The left end of a lathe's base is shut by a removable panel, behind which the oil tank slides out. The chip door at the front hangs on the same panel. Datum: left front corner of the base at the floor; x right, y back, z up, in mm.
- Outer face at x 0. Deck's underside at z 794.
- Two upright props end at x 5. The front one's outer face is y 18, with M5 threads at x 16, z 200 and 750; the rear one's is y 1156, with M5 threads at x 16, z 150 and 750.
- Two hinge leaves, 3 thick, lie on the outer face: M5 at y 30, z 282, 318, 677 and 713.
- Chip door: 17 kg, centre of mass 665 from the hinges. Its foot slopes from y −18, z 230 to y 56, z 85; from the hinge side to x 484 it stops at y 14, z 168.
- Room: x 0–40, y 12–1165, z 60–794.
- Oil drips, cleaning by hand.
- 300 a year.

The hinges load this panel more than anything else. The door's 167 N act 665 mm out and the hinges stand 395 apart, so each is pushed or pulled by 167 × 665/395 = 280 N.

I use 2 mm DC01, cut, bent and painted. The cut edges are broken 0.3 before bending, as hands clean the panel and lift it off. The model still has them sharp. An M5 thread has only 2.5 turns in 2 mm, so at the hinge screws a collar is drawn 2 mm inward, which makes it 5 turns. No loose nut is then needed behind the panel.

The front and rear edges are bent in by 28 mm. These flanges lap over the two props and are screwed to them from front and back, which keeps the end face free of screws except at the hinges. They also stiffen the front edge, right beside the hinges.

The door hangs on this panel alone. Before the panel is unscrewed to let the tank out, the door must come off at its four hinge screws here, with a second person holding it. Otherwise its 17 kg come down with the panel. Whoever does this job won't have these notes, so the panel itself says it. The front screws can only be reached with the door open, and between them the flange is stencilled in yellow two-part paint, which stands oil and cleaning: "17 kg DOOR: TAKE OFF FIRST, TWO PEOPLE". The letters are 10 high, on a flat 24 wide. This only warns: once the screws are out, nothing else holds the door up.

The sheet goes up to the deck and down to z 85. Its lower front corner is cut off parallel to the door's sloping foot, so it doesn't stick out in front of it.

The model, in build123d:

```python
"""Left panel."""

import math
from dataclasses import dataclass, replace
from build123d import *

SHEET = 2
COLLAR = {4: 1.7, 5: 2}
DECK_Z, DECK_T = 800, 6
BASE_Y = 1158
SKIRT_Z = 85
BED_TOP = DECK_Z - DECK_T
CUT = Mode.SUBTRACT
WAYS = {"+x": (1, 0, 0), "-x": (-1, 0, 0), "+y": (0, 1, 0), "-y": (0, -1, 0), "+z": (0, 0, 1), "-z": (0, 0, -1)}
PITCH = {3: 0.5, 4: 0.7, 5: 0.8, 6: 1, 8: 1.25, 10: 1.5, 12: 1.75, 16: 2}
CLEARANCE = {3: 3.4, 4: 4.5, 5: 5.5, 6: 6.6, 8: 9, 10: 11, 12: 13.5, 16: 17.5}
COUNTERBORE = {3: 6.5, 4: 8, 5: 10, 6: 11, 8: 15, 10: 18, 12: 20, 16: 26}


def point(axis, w, u, v):
    return Vector(*{"x": (w, u, v), "y": (u, w, v), "z": (u, v, w)}[axis])


def facing(way, w, u, v):
    """A place whose z points the given way."""
    return Plane(point(way[1], w, u, v), x_dir=point(way[1], 0, 1, 0), z_dir=WAYS[way]).location


def grid(us, vs):
    return [(u, v) for u in us for v in vs]


def rounded(corners, radii, closed):
    """Lines through the corners, joined by tangent arcs."""
    spans = []
    for k, (corner, r) in enumerate(zip(corners, radii)):
        if not r:
            spans.append((corner, None, corner))
            continue
        back, on = (corners[k - 1] - corner).normalized(), (corners[(k + 1) % len(corners)] - corner).normalized()
        half = math.acos(back.dot(on)) / 2
        reach = r / math.tan(half)
        spans.append((corner + back * reach, corner + (back + on).normalized() * (r / math.sin(half) - r), corner + on * reach))
    edges = []
    for k, (start, middle, end) in enumerate(spans):
        if middle is not None:
            edges.append(Edge.make_three_point_arc(start, middle, end))
        following = spans[(k + 1) % len(spans)][0]
        if (closed or k + 1 < len(spans)) and (following - end).length > 1e-6:
            edges.append(Edge.make_line(end, following))
    return Wire(edges)


def sketch(axis, w, corners):
    """A face through corners (u, v) or (u, v, radius)."""
    return Face(rounded([point(axis, w, *c[:2]) for c in corners], [c[2] if len(c) > 2 else 0 for c in corners], True))


def prism(axis, w0, w1, corners, mode=Mode.ADD):
    extrude(sketch(axis, w0, corners), amount=w1 - w0, dir=point(axis, 1, 0, 0), mode=mode)


def shifted(path, amounts, closed=False):
    """The path with each leg moved to its left, all by one amount or each by its own."""
    corners = [Vector(*c[:2]) for c in path]
    legs = [(b - a).normalized() for a, b in zip(corners, corners[1:] + corners[:closed])]
    normals = [Vector(-leg.Y, leg.X) for leg in legs]
    amounts = amounts if isinstance(amounts, list) else [amounts] * len(legs)
    moved = []
    for k, corner in enumerate(corners):
        i, j = (k - 1, k) if closed else (max(k - 1, 0), min(k, len(legs) - 1))
        m, n, a, b = normals[i], normals[j], amounts[i], amounts[j]
        turn = m.cross(n).Z
        step = n * b if abs(turn) < 1e-9 else Vector(a * n.Y - b * m.Y, b * m.X - a * n.X) / turn
        moved.append((corner.X + step.X, corner.Y + step.Y))
    return moved


def sheet_faces(path, t):
    """Both faces of a bent sheet that lies left of the path (right, if t is negative). Inside radius: t, or a corner's third number."""
    near, far = [c[:2] for c in path], shifted(path, t)
    for k in range(1, len(path) - 1):
        a, b, c = (Vector(*p[:2]) for p in path[k - 1:k + 2])
        r = path[k][2] if len(path[k]) > 2 else abs(t)
        outside = (b - a).cross(c - b).Z * t > 0
        near[k], far[k] = (*near[k], r + abs(t) * outside), (*far[k], r + abs(t) * (not outside))
    return near, far


def panel(axis, w, t, corners, lips):
    """A sheet from w to w + t, its corners anticlockwise, with lips bent toward t: {edge: height or (height, short at start, short at end)}."""
    bend, up = 2 * abs(t), point(axis, math.copysign(1, t), 0, 0)
    flat = shifted(corners, [bend * (k in lips) for k in range(len(corners))], True)
    prism(axis, w, w + t, [(*f, *c[2:]) for f, c in zip(flat, corners)])
    for k, lip in lips.items():
        height, first, last = lip if isinstance(lip, tuple) else (lip, 1, 1)
        a, b = point(axis, w, *flat[k]), point(axis, w, *flat[(k + 1) % len(flat)])
        along = (b - a).normalized()
        out = along.cross(point(axis, 0, 1, 0).cross(point(axis, 0, 0, 1)))
        near, far = sheet_faces([(0, 0), (bend, 0), (bend, height)], abs(t))
        section = near + far[::-1]
        wire = rounded([a + along * first + out * c[0] + up * c[1] for c in section], [c[2] if len(c) > 2 else 0 for c in section], True)
        extrude(Face(wire), amount=(b - a).length - first - last, dir=along)


@dataclass
class Screws:
    head: str
    d: int
    length: int
    grip: float
    places: list
    sunk: float = 0

    def at(self, *frames):
        return replace(self, places=[frame * place for frame in frames for place in self.places])


def buttons(way, w, spots, grip=SHEET, d=5, length=10):
    return Screws("Button", d, length, grip, [facing(way, w, u, v) for u, v in spots])


def sink(screws, d, top, bottom, mode=CUT):
    with Locations(*[place * Pos(0, 0, (top + bottom) / 2) for place in screws.places]):
        Cylinder(d / 2, top - bottom, mode=mode)


def drill(*patterns):
    for screws in patterns:
        sink(screws, CLEARANCE[screws.d], 0, -screws.grip)
        if screws.sunk:
            sink(screws, COUNTERBORE[screws.d], screws.sunk, 0)


def tap(*patterns):
    depths = [screws.length + 3 * PITCH[screws.d] for screws in patterns]
    add([place * Pos(0, 0, -depth) * Solid.make_cylinder(screws.d / 2, depth - screws.grip) for screws, depth in zip(patterns, depths) for place in screws.places], mode=CUT)


def tap_collars(sheet, *patterns, height=None):
    """Where screws meet a thin sheet, a collar is drawn out behind it to carry the thread."""
    for screws in patterns:
        own = replace(screws, places=[place for place in screws.places if sheet.part.is_inside((place * Pos(0, 0, -screws.grip - SHEET / 2)).position)])
        sink(own, own.d + SHEET, -own.grip, -own.grip - SHEET - (height or COLLAR[own.d]), Mode.ADD)
        tap(own)


def hinge_frame(origin, toward_door, out):
    return Plane(origin, x_dir=WAYS[toward_door], z_dir=WAYS[out]).location


CHIP_HINGES = [hinge_frame((0, 14, z), "-y", "-x") for z in (300, 695)]
LEFT_PANEL_FRONT_SCREWS = buttons("-y", 16, grid((16,), (200, 750)), length=8)
LEFT_PANEL_REAR_SCREWS = buttons("+y", BASE_Y, grid((16,), (150, 750)), length=8)
HINGE_SCREWS = [buttons("+z", 3, grid((x,), (-18, 18)), 3, length=8) for x in (-16, 16)]

with BuildPart() as piece:
    # A warning is stencilled on the front flange, between its screws: the chip door must come off first
    panel("x", 0, SHEET, [(62, SKIRT_Z), (BASE_Y, SKIRT_Z), (BASE_Y, BED_TOP), (16, BED_TOP), (16, 175)], {1: 28, 3: (28, 1, 10)})
    drill(LEFT_PANEL_FRONT_SCREWS, LEFT_PANEL_REAR_SCREWS)
    tap_collars(piece, HINGE_SCREWS[0].at(*CHIP_HINGES))

result = piece.part
```
